A plastic collar slides in an aluminium tube of 78 mm bore and draws back a robot's gripper line by a spring. This part ends its return stroke, 20 mm in from the tube's rear end. The collar meets it with a flat rim that runs from 72 to about 76 mm in diameter, and arrives with up to 4 J if the line is let go at full stretch. The line's spiral, 64 mm across, moves through the same place all day and must neither rub hard nor catch. Nothing may stick out of the tube, whose outside fits into another part.

The spiral needs the middle free, so the stop is a plain ring that lines the tube: 77.8 mm outside, 72 mm inside and 20 mm long. It meets the collar's flat rim and leaves 4 mm all round the spiral while that runs in the middle. But the spiral can sag by more than this, and then slides over the ring's inner edges. Square ones would chafe or catch it, so both have a smooth 0.5 mm radius, which still leaves 1.6 mm of the collar's 2.1 mm wide rim to bear on the ring.

It is bonded into the tube with 0.1 mm of gap on each side for epoxy. The bond covers π × 77.8 × 20 = 4,900 mm², plenty for a light collar, and needs no screw that would pierce the tube or stand in the spiral's way.

Being as long as the distance from the tube's end, the ring is set simply by pushing it in flush. It is turned from aluminium tube, the same metal as its neighbour, so heat doesn't strain the bond. Small chamfers on the outside help it in.

The model, in build123d:

```python
"""Stop sleeve."""

import math
from build123d import *

CUT = Mode.SUBTRACT
PITCH = {3: 0.5, 4: 0.7, 5: 0.8, 6: 1, 8: 1.25, 10: 1.5, 12: 1.75, 16: 2, 20: 2.5}
NOSE_TUBE = (84, 130, 515)
TUBE_WALL = 3
SLEEVE_LENGTH = 20


def outline(points, plane=Plane.XY):
    """A face through the corners (u, v) or (u, v, radius)."""
    spans = []
    for before, here, after in zip(points[-1:] + points[:-1], points, points[1:] + points[:1]):
        tip, radius = Vector(*here[:2]), here[2] if len(here) > 2 else 0
        a, b = (Vector(*before[:2]) - tip).normalized(), (Vector(*after[:2]) - tip).normalized()
        half = math.radians(a.get_angle(b)) / 2
        spans.append([tip + a * (radius / math.tan(half)), tip + (a + b).normalized() * (radius / math.sin(half) - radius), tip + b * (radius / math.tan(half))] if radius else [tip])
    edges = []
    for span, following in zip(spans, spans[1:] + spans[:1]):
        if len(span) == 3:
            edges.append(Edge.make_three_point_arc(*span))
        if (following[0] - span[-1]).length > 1e-6:
            edges.append(Edge.make_line(span[-1], following[0]))
    return plane * Face(Wire(edges))


def turned(profile, plane=Plane.XY, mode=Mode.ADD, arc=360):
    """Revolves the profile (radius, height) about the plane's z."""
    half_section = outline(profile, Plane(plane.origin, x_dir=plane.x_dir, z_dir=-plane.y_dir))
    return revolve(half_section, Axis(plane.origin, plane.z_dir), arc, mode=mode)


def disc(radius, start, end, plane=Plane.XY, mode=Mode.ADD, bore=0):
    return turned([(bore, start), (radius, start), (radius, end), (bore, end)], plane, mode)


def pilot_of(holes):
    """Diameter and full depth of the drill that opens a hole."""
    if holes.kind == "tap":
        pitch = holes.pitch or PITCH[holes.d]
        return holes.d - pitch, holes.run or holes.depth + (0 if holes.through else 3 * pitch)
    if holes.kind == "ream":
        return holes.d - 0.25, holes.depth + (0 if holes.through else 1.5)
    return holes.d, holes.depth


def drill(*patterns):
    for holes in patterns:
        (d, deep), r = pilot_of(holes), holes.d / 2
        mouth = [(0, 0.5), (holes.sink[0] / 2, 0.5), (holes.sink[0] / 2, -holes.sink[1]), (r, -holes.sink[1])] if holes.sink else [(0, 0.5), (r, 0.5)]
        if holes.countersink:
            mouth = [(0, 0.5), (holes.countersink / 2 + 0.5, 0.5), (r, r - holes.countersink / 2)]
        full = deep if holes.kind == "ream" else holes.depth
        step = [(r, -full), (d / 2, -full)][:1 if full == deep else 2] if d < holes.d else []
        floor = [(r, -deep - 0.5), (0, -deep - 0.5)] if holes.through else [*step, (d / 2, -deep), (0, -deep - 0.3 * d)]
        hole = turned(mouth + floor, mode=Mode.PRIVATE)
        add([hole.moved(holes.plane.location * Pos(*p)) for p in holes.points], mode=CUT)


def chamfered(radius, start, end, bore=0, edge=0.5):
    return [(bore, start), (radius - edge, start), (radius, start + edge), (radius, end - edge), (radius - edge, end), (bore, end)]


def cut_grooves(grooves):
    for root, start, end in grooves:
        disc(root + 3, start, end, mode=CUT, bore=root)


def turned_piece(profile, *holes, grooves=()):
    with BuildPart() as piece:
        turned(profile)
        cut_grooves(grooves)
        drill(*holes)
    return piece.part


HOSE_WAY = NOSE_TUBE[0] / 2 - TUBE_WALL
SLEEVE_BORE, INNER_ROUND = 36, 0.5  # radii of the bore and of its two edges, over which the line's spiral slides
STOP_SLEEVE = [(SLEEVE_BORE, 0, INNER_ROUND), *chamfered(HOSE_WAY - 0.1, 0, SLEEVE_LENGTH)[1:-1], (SLEEVE_BORE, SLEEVE_LENGTH, INNER_ROUND)]

result = turned_piece(STOP_SLEEVE)
```
